- Sits between a vented side panel and the dust screen behind it, in a fan-cooled cabinet. All air must go through the screen, and over as much of it as possible.
- Datum: middle of the panel, in mm.
- Panel: flat coated steel. Its vents form two round fields, 83 across, centred on x ±75. One side of the cabinet has 254 holes of 5, the other 122 of 3.
- Dust screen: soft foam, 260 x 104, pressed on from the other side by a frame.
- Four round spacers, 6 across, pass through at (±123,±45).
- Load: only the pressure of the squeezed screen.
- It stays on the panel when the screen is taken out for washing.
- Rooms of -10 to 50 °C, dusty air. Needed: 800 a year.

This part is a seal and a spacer in one. If the dust screen lay directly on the panel, air would use only the foam opposite the holes. With 122 holes of 3 mm that is 9 cm², which would soon clog. A gasket 3 mm thick leaves a room in which the air spreads over the whole window, 232 x 84 mm or 195 cm².

The outline matches the screen at 260 x 104 mm. This gives a sealing rim 14 mm wide at the ends and 10 mm along the sides. The rim covers only 0.5 mm of the outermost vent holes.

Closed-cell foam lets no air leak sideways past the screen. Its adhesive back keeps it on the panel during cleaning. Four 6 mm holes fit the spacers, with at least 4 mm of foam left round each.

A steel-rule die cuts outline, window and holes in one stroke, and is cheap enough for 800 pieces a year.

CAD program (CadQuery, mm):

```python
"""Screen gasket."""

import cadquery as cq

PANEL_R = 4
SCREEN = (260, 104)
SCREEN_STUDS = (246, 90)
SPACER_D = 6
GASKET_T = 3  # the room between vents and foam, over which the air spreads
PANE, PANES, PANE_PITCH = (44, 84), 5, 47  # openings of the screen's frame
GASKET_WINDOW = ((PANES - 1) * PANE_PITCH + PANE[0], PANE[1])


def rounded(size, radius):
    return cq.Sketch().rect(*size).vertices().fillet(radius)


result = (
    cq.Workplane("XY")
    .placeSketch(rounded(SCREEN, PANEL_R))
    .extrude(GASKET_T)
    .cut(cq.Workplane("XY").placeSketch(rounded(GASKET_WINDOW, PANEL_R)).extrude(GASKET_T))
    .cut(
        cq.Workplane("XY")
        .rarray(*SCREEN_STUDS, 2, 2)
        .circle(SPACER_D / 2)
        .extrude(GASKET_T)
    )
)
```
